Inside each big joint of a robot arm, a bundle of unjacketed PTFE wires, up to 5.3 mm thick, leaves the end of an aluminium cable tube that turns up to 360° either way, while the wires are tied fast about 10 mm further on; something must keep the tube's edge from cutting them. The tube has a bore of 15 mm and ends 0.6 mm short of the outer face of the ball bearing that carries it, whose inner ring is 17 mm in the bore and 18.9 mm across its shoulder. Nothing may touch the bearing's still outer ring, or the circuit board 4 mm beyond the bearing face, and the piece must stay in place by itself; we need 1,800 a year.

The wires twist and rub at the mouth, so I want a smooth plastic edge there. Acetal slides well and turns cleanly from rod.

The shank is Ø15.08, pressed into the 15 mm bore for 5 mm of depth counted from the bearing's face; of that, 4.4 mm is inside the tube. The 0.08 mm of grip holds it without a screw. A lip 1 mm thick stops on the bearing's inner ring. At Ø18.4 it stays inside that ring's 18.9 mm shoulder, so it turns with it and clears the outer ring, and 3 mm remain to the board.

The bore is 13 mm, wide enough for the 5.3 mm bundle to lie loose, and its mouth has a 1 mm chamfer where the wires bend out toward their tie. The bore's other end, inside the tube, is rounded by 0.5 mm. It stands 1 mm proud of the tube's wall, so wires that lie on that wall would rub on a square edge there as they twist.

CAD program (CadQuery, mm):

```python
"""Large guard sleeve. z runs along the tube toward the circuit board; the bearing's outer face is at z = 57."""

import cadquery as cq

EDGE = 0.3
GUARD_LENGTH, GUARD_LIP, RING_SHOULDER = 5, 1, 0.7
GUARD_GRIP = 0.08
GUARD_ROUND = 0.5  # on the bore's inner end, where the wires twist
TUBE_BORE = 15
TUBE_SEAT = 17  # 61703
BRIDGE_TOP = 57


def guard_outline():
    """It is pressed in until its lip meets the tube bearing."""
    seat, lip = (TUBE_BORE + GUARD_GRIP) / 2, TUBE_SEAT / 2 + RING_SHOULDER
    top, foot = BRIDGE_TOP + GUARD_LIP, BRIDGE_TOP - GUARD_LENGTH
    bore = TUBE_BORE / 2 - 1
    return [
        (bore, foot),
        (seat - EDGE, foot), (seat, foot + EDGE),
        (seat, BRIDGE_TOP),
        (lip, BRIDGE_TOP),
        (lip, top - EDGE), (lip - EDGE, top),
        (bore + 1, top), (bore, top - 1),
    ]


guard = (
    cq.Workplane("XZ")
    .polyline(guard_outline())
    .close()
    .revolve(360, (0, 0, 0), (0, 1, 0))
    .faces("<Z")
    .edges(cq.selectors.RadiusNthSelector(0))
    .fillet(GUARD_ROUND)
)

result = guard
```
